We need an adjustable joint between a rocker and the insulating rod above it, which moves straight up and down by 12.5 mm. The rocker's 10 mm pin is the datum. It swings on a 95 mm radius, level with its pivot at mid-stroke, so it wanders 0.2 mm sideways from the rod's axis. The rocker's two cheeks are 26.8 mm apart. The rod's lower face is 24 mm above the pin and has an M12x1.25 hole, tapped 21 mm deep, with a 6 mm locknut under it. The joint passes 2,400 N, and fitters must be able to set the rod's height in steps of about 0.6 mm. Volume is 4,500 a year.

A screwed eye gives the adjustment directly: with a 1.25 mm pitch, half a turn is 0.6 mm, and half turns are the only steps in which the pin still lines up. I turn it in one piece from C45, with a body 26 mm in diameter between the cheeks, 0.4 mm clear on each side.

A round hole would drag the rod sideways as the pin swings. The cross hole is therefore a slot, 10 mm high and 11 mm long, set a little toward the rocker's pivot, where the pin wanders. It leaves 0.4 mm or more at each end, and still 0.2 mm when an odd half turn puts the offset on the other side. The pin lies on the slot's flat, so it bears along a line 26 mm long. At 2,400 N that is about 820 MPa of Hertzian pressure, which marks C45 with a yield point of about 300 MPa. The pin beds in: once the mark is 0.3 mm wide, it bears 2,400 / (26 × 0.3) = 308 MPa and is only 0.002 mm deep, which doesn't upset the rod's height.

The M12x1.25 shank ends 39 mm above the pin, about 15 mm inside the rod. The body stops 10 mm above the pin, so there are 8 mm between it and the locknut. The eye can be screwed in by 5 mm of these, since its own thread starts 3 mm above the body; the rod's thread, which ends 21 mm deep, would allow 6 mm.

The model, in CadQuery:

```python
"""Rod eye."""

import math
import cadquery as cq


def polar(centre, radius, angle):
    return centre[0] + radius * math.cos(math.radians(angle)), centre[1] + radius * math.sin(math.radians(angle))


POLE_Y = 330
GAP, WIPE = 9, 3.5
ROD_Z = 107
EYE_SLOT = [(-0.6, 0), (0.4, 0)]
EYE_THREAD = (12, 1.25)
EYE_ENGAGED = 15
ROCK = (235, 89)
PIN_D = 10
ROCKER_REAR = POLE_Y - ROCK[0]
ROCKER_TILT = math.degrees(math.asin((GAP + WIPE) / 2 / ROCKER_REAR))
ROD_PIN = polar(ROCK, ROCKER_REAR, -ROCKER_TILT)

EYE_TOP, EYE_TIP = 10, ROD_Z + EYE_ENGAGED - round(ROD_PIN[1])

r = EYE_THREAD[0] / 2
(y0, z0), (y1, _) = EYE_SLOT

body = (
    cq.Workplane("XZ")
    .polyline([(0, -12), (12, -12), (13, -11), (13, EYE_TOP - 1), (12, EYE_TOP), (r, EYE_TOP), (r, EYE_TIP - 1), (r - 1, EYE_TIP), (0, EYE_TIP)])
    .close()
    .revolve(360, (0, 0, 0), (0, 1, 0))
)

# room for the rocker's arc
eye = (
    cq.Workplane("YZ")
    .center((y0 + y1) / 2, z0)
    .slot2D(y1 - y0 + PIN_D, PIN_D)
    .extrude(13, both=True)
)

result = body.cut(eye)
```
